This frame surrounds the top hatch of a 15 kg mower, and its rear bar is the carrying handle. Datum: centreline x = 0, y rearward, z above ground (mm).

- Load: 300 N upward at (0, 158).
- Shell bosses, with pilot holes for 4.2 mm screws, have their tops at (±76, -76, 248), (±82, 46, 266) and (±84, 104, 274).
- Opening in the skin: 224 wide at most, y = -137 to 178. Hatch inside it: 130 wide, y = -110 to 108; its hinge knuckles reach x = ±66.9 and, below z = 281, its two tails reach y = 122. Stay below z = 325.
- Hold down the hatch's 3 mm hinge pins, at y = 94, z = 282, x = ±59 to ±73. They lie in open saddles.
- Hold down the stop paddle's 3.5 mm hinge bar at y = 169.8, z = 285. Its saddles, at x = ±33, reach z = 289.5. Two arms, 4.4 wide, leave it rearward at x = ±40, with their tops at z = 286.75. A spring lifts the paddle; this frame is the arms' upper stop.
- A grip pad screws on from below at (±44, 157, 280), with 2.9 mm screws.
- Outdoors; 20,000 a year.

The load acts 54 mm behind the last screws. Levering on the middle pair, it pulls on the rear pair with 300 × 112 / 58 = 579 N. That calls for a stiff plastic: PA6 with 30% glass, injection-moulded.

The section is a channel with 2.5 mm walls, open below, so the mould opens straight; the grip pad covers the opening where the fingers pull. Ribs 1.9 mm thick stiffen it where it bends: one along the bar at y = 157, and one a side from the bar past the rear screws to the middle ones.

Each screw passes through a tube that stands on the shell's boss, with its head sunk in an 8.4 mm bore.

The underside also keeps the hinges in. Slots open downward drop over the hatch's pins, with 0.1 mm above them. Two pads end 0.15 mm above the other bar, over its saddles. Notches in the rear wall, 5.3 mm wide at the roof, let the two arms out; their roofs, 0.03 mm above the arms, are the paddle's upper stop. Two bosses with moulded pilot holes take the grip's screws.

The part in CadQuery (millimetres):

```python
"""Handle frame."""

import math
import cadquery as cq

WALL = 3
THIN = 2.5
DRAFT = 1
PILOT = {2.9: 2.3, 3.5: 2.8, 4.2: 3.3, 4.8: 3.8}  # holes for thread-forming screws
CLEAR = {2.9: 3.2, 3.5: 3.9, 4.2: 4.6, 4.8: 5.2, 4: 4.5, 5: 5.5, 6: 6.6}  # clearance holes
BOSS = {2.9: 6.5, 3.5: 7.5, 4.2: 8.5, 4.8: 10}  # screw bosses
HANDLE = [  # rim, top of the outer wall, crown, inner edge, foot of the inner wall
    [(24, -135, 240), (24, -134, 246), (23, -128, 250), (20, -113, 252), (20, -112, 244)],
    [(45, -135, 240), (44, -134, 246), (43, -128, 250), (38, -113, 252), (38, -112, 244)],
    [(53, -132, 240), (52, -131, 246), (49, -126, 250), (44, -111, 252), (43, -110, 244)],
    [(96, -95, 243), (95, -94, 249), (88, -92, 253), (56, -100, 253), (55, -99, 245)],
    [(104, -87, 244), (103, -86, 250), (94, -83, 255), (60, -92, 255), (59, -91, 246)],
    [(106, -72, 248), (105, -71, 253), (96, -68, 259), (62, -74, 258), (61, -74, 249)],
    [(109, -34, 255), (108, -34, 260), (98, -34, 266), (66, -34, 266), (65, -34, 257)],
    [(110, 4, 261), (109, 4, 266), (99, 4, 272), (68, 4, 272), (67, 4, 263)],
    [(111, 60, 268), (110, 60, 274), (99, 60, 280), (68, 60, 280), (67, 60, 271)],
    [(111, 76, 270), (110, 76, 276), (99, 77, 282), (68, 80, 282), (67, 80, 273)],
    [(111, 84, 271), (110, 84, 280), (99, 86, 288), (68, 90, 288), (67, 90, 275)],
    [(111, 110, 274), (110, 110, 283), (99, 110, 291), (68, 114, 291), (67, 114, 277)],
    [(110, 140, 277), (109, 140, 285), (98, 138, 293), (68, 136, 293), (67, 136, 279)],
    [(107, 160, 278), (106, 159, 286), (96, 154, 293), (68, 144, 293), (67, 143, 280)],
    [(98, 173, 279), (97, 172, 286), (89, 165, 293), (65, 147, 293), (64, 146, 280)],
    [(84, 177, 279), (83, 176, 286), (78, 168, 293), (56, 147, 293), (56, 146, 280)],
    [(40, 177, 279), (40, 176, 286), (38, 168, 293), (30, 147, 293), (30, 146, 280)]]
HANDLE_SCREWS = [(76, -76, 248), (82, 46, 266), (84, 104, 274)]  # x, y and the height of the seat
HANDLE_RIB, HANDLE_RIB_X = 1.9, 84  # ribs under the frame run along the bar, and from it to the screws
GRIP_AT = (0, 157, 280)
GRIP_SCREW = 44
HINGE_Y = 94
HINGE_Z = 282
HINGE_X = 59
PIN_D = 3
PIN_L = 14
PADDLE_Z = 285
PADDLE_HINGE_Y = 169.8
PADDLE_BAR = 3.5
PADDLE_ARM_X = 40
SADDLE_X = 33


def both(points):
    """The points of the left side and their mirror images."""
    return [(s * p[0], *p[1:]) for p in points for s in (1, -1)]


def drafted(w, h, x, y, root, tip, draft=DRAFT):
    """A prism that is w by h at root, and narrows toward tip."""
    lean = abs(tip - root) * math.tan(math.radians(draft))
    return (
        cq.Workplane("XY", origin=(x, y, root))
        .rect(w, h)
        .workplane(offset=tip - root)
        .rect(w - 2 * lean, h - 2 * lean)
        .loft(ruled=True)
    )


def turned(points):
    """A half section (r, z), revolved."""
    return cq.Workplane("XZ").polyline(points).close().revolve(360, (0, 0, 0), (0, 1, 0))


def post(root, tip, d, draft=0.6):
    """A boss or core pin along z that is d across at its tip."""
    lean = abs(tip - root) * math.tan(math.radians(draft))
    return turned([(0, root), (d / 2 + lean, root), (d / 2, tip), (0, tip)])


def rod(start, end, d):
    return post(start, end, d, 0)


def hole(mouth, end, d, lead=0.4):
    """A hole with a lead-in at its mouth."""
    way = math.copysign(1, end - mouth)
    return turned([(0, mouth - way), (d / 2 + lead, mouth - way), (d / 2 + lead, mouth), (d / 2, mouth + way * lead), (d / 2, end), (0, end)])


def creases(table):
    return [[cq.Vector(*p) for p in column] for column in zip(*table)]


def heading(crease, k):
    return (crease[k + 1] - crease[k - 1]).normalized() if 0 < k < len(crease) - 1 else cq.Vector(-1 if k else 1, 0, 0)


def under(lines, wall):
    """The creases of the inner face."""
    normals = [[(heading(a, k) + heading(b, k)).cross(b[k] - a[k]).normalized() for k in range(len(a))] for a, b in zip(lines, lines[1:])]
    normals = [normals[0], *normals, normals[-1]]
    return [[p - (m + n) * (wall / (1 + m.dot(n))) for p, m, n in zip(*row)] for row in zip(lines, normals, normals[1:])]


def curve(crease):
    """A smooth curve that touches each side of the crease at its middle, and starts and ends at x = 0."""
    start, end = (cq.Vector(0, p.y, p.z) for p in (crease[0], crease[-1]))
    sides = list(zip(crease, crease[1:]))
    return cq.Edge.makeSpline(
        [start, *[(a + b) * 0.5 for a, b in sides], end],
        tangents=[(crease[0] - start) * 2, *[b - a for a, b in sides], (end - crease[-1]) * 2],
        parameters=[float(k) for k in range(len(crease) + 1)],
        scale=False,
    )


def skin(lines, blends):
    """The solid inside the creases, each rounded by its blend. The first and the last close on each other in a ring."""
    faces, first = [], curve(lines[0])
    last = first
    for before, here, after, blend in zip(lines, lines[1:], [*lines[2:], None], [*blends, 0]):
        curves = [curve(here)]
        if blend:
            reach = [min(blend, 0.45 * (a - p).Length, 0.45 * (b - p).Length) for a, p, b in zip(before, here, after)]
            start, end = [[p + (q - p).normalized() * t for p, q, t in zip(here, other, reach)] for other in (before, after)]
            curves = [curve(start), curve([(a + b + p * 2) * 0.25 for a, p, b in zip(start, here, end)]), curve(end)]
            faces += cq.Solid.makeLoft([cq.Wire.assembleEdges([c]) for c in curves]).Faces()
        faces.append(cq.Face.makeRuledSurface(last, curves[0]))
        last = curves[-1]
    faces.append(cq.Face.makeRuledSurface(last, first))
    faces += [f.mirror("YZ") for f in faces]
    return cq.Workplane(obj=cq.Solid.makeSolid(cq.Shell.makeShell(faces)).fix())


def hollow(lines, blends, wall):
    """A moulding of even wall under the creases."""
    return skin([*under(lines, wall)[::-1], *lines], [*blends[::-1], 0, 0, *blends])


HANDLE_BLENDS = (2, 2, 2)


def paddle_notches():
    """Where the stop paddle's arms pass the handle frame's rear wall; their roofs are its upper stop."""
    return [drafted(6, 7, x, PADDLE_HINGE_Y + 4.4, PADDLE_Z - 8, PADDLE_Z + PADDLE_BAR / 2 + 0.03, 2) for x in (PADDLE_ARM_X, -PADDLE_ARM_X)]


lines, first, (_, bar_y, bar_z) = creases(HANDLE), HANDLE_SCREWS[1][1], GRIP_AT
channel = skin(under(lines, THIN / 2), HANDLE_BLENDS)
ribs = [drafted(HANDLE_RIB, bar_y - first, x, (first + bar_y) / 2, 293, 265, 0.55) for x in (HANDLE_RIB_X, -HANDLE_RIB_X)]
ribs.append(drafted(2 * (HANDLE_RIB_X + HANDLE_RIB), HANDLE_RIB, 0, bar_y, 293, bar_z, 0.55))

frame = hollow(lines, HANDLE_BLENDS, THIN)
for web in ribs:
    frame = frame.union(web.intersect(channel))
for at, high in zip(both(HANDLE_SCREWS), (8.5, 8.5, 10.5, 10.5, 14.5, 14.5)):
    frame = frame.union(post(high, 1.2, 13, 2).translate(at)).union(rod(1.2, 0, BOSS[4.2]).translate(at))
    frame = frame.cut(post(20, WALL, 8.4).translate(at)).cut(rod(-1, 4, CLEAR[4.2]).translate(at))
for at in both([(GRIP_SCREW, *GRIP_AT[1:])]):
    frame = frame.union(post(11.5, 0, BOSS[2.9]).translate(at)).cut(hole(0, 9.5, PILOT[2.9]).translate(at))
for x in (SADDLE_X, -SADDLE_X):  # keep the paddle's bar in its saddles
    frame = frame.union(drafted(6, 2, x, PADDLE_HINGE_Y, PADDLE_Z + 5, PADDLE_Z + PADDLE_BAR / 2 + 0.15))
for notch in paddle_notches():
    frame = frame.cut(notch)

r = PIN_D / 2 + 0.1
reach = HINGE_X + PIN_L + 1
fork = (
    cq.Workplane("YZ", origin=(-reach, 0, 0))
    .polyline([(HINGE_Y - r - 0.3, HINGE_Z - 10), (HINGE_Y + r + 0.3, HINGE_Z - 10), (HINGE_Y + r, HINGE_Z + r), (HINGE_Y - r, HINGE_Z + r)])
    .close()
    .extrude(2 * reach)
    .edges("|X and >Z")
    .fillet(r - 0.1)
)

result = frame.cut(fork)
```
